A rotary table's worm runs in a sleeve that must turn through 60° but not slide outward. This ring keeps it in. The housing's outer face is the datum.

1. The housing is 45 mm across there and has an M36 x 1.5 thread, 10.3 mm deep.
2. The sleeve's flange, 34.2 mm across, has its outer face 8 mm deep in that socket.
3. The sleeve's 31.4 mm neck passes out through the ring to a collar that starts 10 mm outside the face and turns with the sleeve.
4. Outward thrust on the flange reaches 667 N.
5. The fitter must be able to set the sleeve's end play to about 0.01 mm, fix that setting, and reset it after wear.
6. It stands in the open among chips and coolant.

End play of 0.01 mm cannot come from machining depths alone, so the ring is threaded and screwed in until the flange only just turns. Two M3 holes go right through its head on a 39 mm circle. Set screws in them push on the housing's face, outside the thread, and lock the setting.

The threaded spigot is 8.19 mm long and reaches the flange while the head still stands 0.2 mm off the housing, so the head never bottoms first. The spigot's end touches the flange between radii 15.8 and 16.95 mm, about 118 mm², which gives 5.6 MPa at full thrust.

The 31.6 mm bore clears the neck by 0.1 mm a side. The head matches the housing at 45 mm and is 8.8 mm thick, which leaves 1 mm to the collar. It is turned from free-cutting steel and satin chromed against coolant.

The model, in OpenSCAD:

```openscad
// Keeper ring. z = 0 is the underside of its head, 0.2 mm outside the housing's face; +z runs into the housing.

$fn = 96;

PITCH = 1.5;  // M36 is fine
DRIVE_PLAY = 0.01;
SLEEVE_NECK_D = 31.4;
SOCKET_D = 36;
SOCKET_DEEP = 12.6;
SLEEVE_FLANGE_T = 4.6;
// the keeper ring is screwed in until the flange has no play
KEEPER_D = 45;
KEEPER_T = 8.8;
KEEPER_GAP = 0.2;
KEEPER_SPIGOT = KEEPER_GAP + SOCKET_DEEP - SLEEVE_FLANGE_T - DRIVE_PLAY;
KEEPER_BORE = SLEEVE_NECK_D + 0.2;
KEEPER_PCD = 39;
eps = 0.01;

// Half section: flange, then a threaded end that stands on the shoulder at z = 0: relief, thread, chamfered tip.
module half_section() {
    thread_depth = 0.7 * PITCH;
    root = SOCKET_D / 2 - thread_depth;
    relief = max(2, 1.6 * PITCH);

    polygon([
        [KEEPER_BORE / 2, -KEEPER_T],
        [KEEPER_D / 2 - 0.5, -KEEPER_T],
        [KEEPER_D / 2, -KEEPER_T + 0.5],
        [KEEPER_D / 2, -0.3],
        [KEEPER_D / 2 - 0.3, 0],
        [root, 0],
        [root, relief],
        [SOCKET_D / 2, relief],
        [SOCKET_D / 2, KEEPER_SPIGOT - thread_depth],
        [SOCKET_D / 2 - thread_depth, KEEPER_SPIGOT],
        [KEEPER_BORE / 2, KEEPER_SPIGOT]
    ]);
}

difference() {
    rotate_extrude()
        half_section();

    for (a = [0, 180])
        rotate([0, 0, a])
            translate([KEEPER_PCD / 2, 0, -KEEPER_T - eps])
                cylinder(d = 3, h = KEEPER_T + 2 * eps);
}
```
